We need the plate that carries the robot's type, serial number, mass and supply data. It goes on the side of the cast iron base, on a painted flat 80 mm wide and about 190 mm high. At the front and the top that flat runs into rounded corners. Behind the wall is the connector room, which has to stay splash-tight. The text needs about 55 cm². The plate carries no load, but it sees weld spatter, oil and cleaning rags for the robot's whole life, and people brush past it. We build 1,000 robots a year with one plate each.

The text area and the flat set the size: 68 by 94 mm gives 64 cm² and leaves 6 mm on each side of the 80 mm flat when centred, so no edge rides up on a rounded corner.

A screw or rivet would mean holes in a wall that must keep water out. The plate therefore has no holes and is glued over its whole back. It weighs only about 17 g, so the glue has little to hold.

It is 1 mm aluminium 5052-H32, cut by laser and anodised, which resists rags and oil better than a painted face. The corners have a 3 mm radius, so that they neither catch a sleeve nor start to peel.

The model, in FreeCAD:

```python
"""Rating plate."""

import FreeCAD as App
import Part
from FreeCAD import Vector

RATING_PLATE = (68, 94, 1)

width, height, t = RATING_PLATE
plate = Part.makeBox(width, t, height, Vector(-width / 2, -t, -height / 2))
plate = plate.makeFillet(3, [e for e in plate.Edges if abs(e.Length - t) < 1e-6])

result = plate
Part.show(result)
```
